- Closes the oil room under a robot's elbow and carries the roll motor.
- Datum: the pinion shaft's axis, at the housing's flat underside; x and y in that face.
- Opening to cover: x −30 to 36, y −62 to 14, and a 40 mm bore round the shaft, which reaches y 20.
- Recess around it: x −49 to 46, y −78 to 30, with cut corners.
- The shaft has a 33-tooth wheel, module 1. The motor's pinion has 17 teeth, starts 12 mm inside the motor's face and must mesh at the right distance, also after a motor change.
- Motor: 60 mm square, 1.4 kg, pilot 50 x 3, four M4 screws on a 70 mm circle. Its axis goes at x −15, y −20.
- The oil must be drained here.
- 3,000 a year.

The gears need 25 mm between axes, (17 + 33) / 2, and the motor's place gives exactly √(15² + 20²) = 25. The plate's real job is to keep that distance.

Two 6 mm dowels near opposite edges fix it to the housing, and four M5 screws clamp it. All of them stand outside the opening, so the joint can be sealed. The 50 mm motor bore and the dowel holes are cut in one holding, which puts their errors in one set-up.

The plate is 8 mm of 6061-T6. That gives the motor's M4 screws one and a half diameters of thread and leaves the pinion clear above it. Two of these threads, at x 10, open into the oil outside the motor's O-ring, so their screws go in with thread locker, which seals them; a motor change needs it afresh. The blank, 91 x 104 mm with cut corners, is laser-cut; a casting would need the same machining and a pattern too.

An M8 thread at x 26, y −42 takes the drain plug.

The model, in CadQuery:

```python
"""Gear plate, in the elbow's coordinates: the pinion shaft's axis is at x 130, y 24, and the housing's underside at z 79, with the plate below it. J4 is the roll axis."""

import cadquery as cq

LEAD_IN = 0.5
CLEAR = {3: 3.4, 4: 4.5, 5: 5.5, 6: 6.6, 8: 9, 10: 11, 12: 13.5, 16: 18}

# the roll motor
SMALL_PILOT, SMALL_PCD, SMALL_SCREW = 50, 70, 4
DOWEL_PLAY = 0.02

CEILING = 79
THICKNESS = 8
J4_MOTOR = (115, 4)
GEAR_PLATE_OUTLINE = [(83, -34), (98, -52), (160, -52), (174, -36), (174, 36), (160, 52), (98, 52), (83, 34)]
GEAR_PLATE_SCREWS = [(102, -46), (102, 46), (159, -46), (159, 46)]
GEAR_PLATE_DOWELS = [(118, -45.5), (113, 45.5)]
J4_DRAIN = (156, -18)
GEAR_PLATE_FACE = CEILING - THICKNESS

plate = (
    cq.Workplane("XY", origin=(0, 0, GEAR_PLATE_FACE))
    .polyline(GEAR_PLATE_OUTLINE)
    .close()
    .extrude(THICKNESS)
    .edges("|Z and (not <X)")
    .fillet(6)
    .edges("|Z and <X")
    .fillet(3)
)

# screw holes, oil drain and dowels
plate = (
    plate.faces(">Z")
    .workplane(origin=(0, 0, CEILING))
    .pushPoints(GEAR_PLATE_SCREWS)
    .hole(CLEAR[5])
    .pushPoints([J4_DRAIN])
    .hole(8)
    .pushPoints(GEAR_PLATE_DOWELS)
    .hole(6 + DOWEL_PLAY)
)

# motor seat and motor screws
plate = (
    plate.faces(">Z")
    .workplane(origin=(*J4_MOTOR, CEILING))
    .polarArray(SMALL_PCD / 2, 45, 360, 4)
    .hole(SMALL_SCREW)
    .pushPoints([(0, 0)])
    .hole(SMALL_PILOT)
    .faces("<Z")
    .edges("%CIRCLE")
    .edges(cq.selectors.RadiusNthSelector(-1))
    .chamfer(LEAD_IN)
)

result = plate
```
